On the back of a sliding tool plate, this part traps the flanged stem of a cylinder's piston rod, so that the cylinder can pull the plate without steering it. Datum: the plate's inner face.

- Stem: head 30 across and 6 thick, resting on a washer 2 mm below the datum; neck 24 across. It must shift at least 0.8 mm every way across the axis.
- End play of the head: 0.09 to 0.3 mm, over all tolerances and after plating.
- Plate: a recess 35 across and 3 deep, with the 1 mm washer at its bottom, centres the part. Four M6 x 20 screws on a 44 circle, put in from behind, need at least 9 mm of thread in the aluminium.
- Pull: 1,650 N.
- Room: 71 mm across; screw heads included, it must end 20 mm from the datum, where a spanner goes on the stem.
- 1,000 a year.

The stem needs a step to pull on and freedom sideways. A 26 mm bore round the neck and a 32 mm pocket round the head give 1 mm each way, a little less after plating. The pocket reaches 4.17 mm above the plate, so the head has 0.17 mm of end play, and 0.15 once both parts are zinc plated. That depth must be held to ±0.02 mm, like the head's thickness and the depth of the plate's recess. The three together take or add 0.06 mm, and the washer may be 0.05 mm thinner than 1 mm, so the play stays between 0.09 and 0.26 mm.

At 9 mm thick, the ring keeps a 4.8 mm lip over the head, which bears on it with 1,650 / 123 = 13 MPa. It also leaves 11 mm of each M6 screw for the plate. With 6 mm heads the stack ends at 15 mm, clear of the spanner.

A pilot of 34.9 mm, 1.5 long, centres the ring in the recess and stops 0.5 mm short of the washer. The diameter of 55 mm just carries the screw heads.

Everything but the four holes is round, so I turn it from free-cutting steel bar and drill it on the mill.

CAD program (build123d, mm):

```python
"""Coupling ring. It sits on the plate at z = 0, its pilot below."""

import math
from build123d import *

CLEARANCE = {6: 6.6, 8: 9, 10: 11}
DRILL_POINT = 140
BREAK = 0.3  # on small holes and handled edges
EDGE_CHAMFER = 0.5
SEAT_DEPTH = 2
RING_SEAT_D = 35  # for the ring's pilot and an AS 2035 thrust washer
RING_D, RING_T, RING_PCD = 55, 9, 44
RING_SCREW = 6
PILOT_D, PILOT_L = RING_SEAT_D - 0.1, 1.5
STEM_D = 24
HEAD_D, HEAD_T = 30, 6
FLOAT, END_PLAY = 1, 0.17  # the zinc leaves 0.15 of end play
RING_BORE, HEAD_ROOM_D = STEM_D + 2 * FLOAT, HEAD_D + 2 * FLOAT
HEAD_ROOM = HEAD_T + END_PLAY - SEAT_DEPTH  # above the face that the ring sits on
RING_HOLES = [(RING_PCD / 2, 0), (0, RING_PCD / 2), (-RING_PCD / 2, 0), (0, -RING_PCD / 2)]


def point_length(d):
    return d / 2 / math.tan(math.radians(DRILL_POINT / 2))


def stepped_hole(*steps, mouth=BREAK, pointed=False):
    """The room of a hole below z = 0: (diameter, depth) steps under a chamfered mouth."""
    outline, top = [(0, 0), (steps[0][0] / 2 + mouth, 0)], mouth
    for d, depth in steps:
        outline += [(d / 2, -top), (d / 2, -depth)]
        top = depth
    outline.append((0, -top - (point_length(steps[-1][0]) if pointed else 0)))
    with BuildPart(mode=Mode.PRIVATE) as hole:
        with BuildSketch(Plane.XZ):
            Polygon(*outline, align=None)
        revolve(axis=Axis.Z)
    return hole.part


with BuildPart() as ring:
    with BuildSketch():
        Circle(RING_D / 2)
    extrude(amount=RING_T)
    chamfer(ring.edges().filter_by(GeomType.CIRCLE), EDGE_CHAMFER)
    with BuildSketch():
        Circle(PILOT_D / 2)
    extrude(amount=-PILOT_L)
    with Locations((-Plane.XY).offset(PILOT_L)):
        CounterBoreHole(RING_BORE / 2, HEAD_ROOM_D / 2, PILOT_L + HEAD_ROOM)
    rims = ring.edges().filter_by(GeomType.CIRCLE)
    chamfer(rims.group_by(Axis.Z)[0] + rims.group_by(SortBy.RADIUS)[0], BREAK)
    with Locations(Plane.XY.offset(RING_T)), Locations(*RING_HOLES):
        add(stepped_hole((CLEARANCE[RING_SCREW], RING_T)), mode=Mode.SUBTRACT)

result = ring.part
```
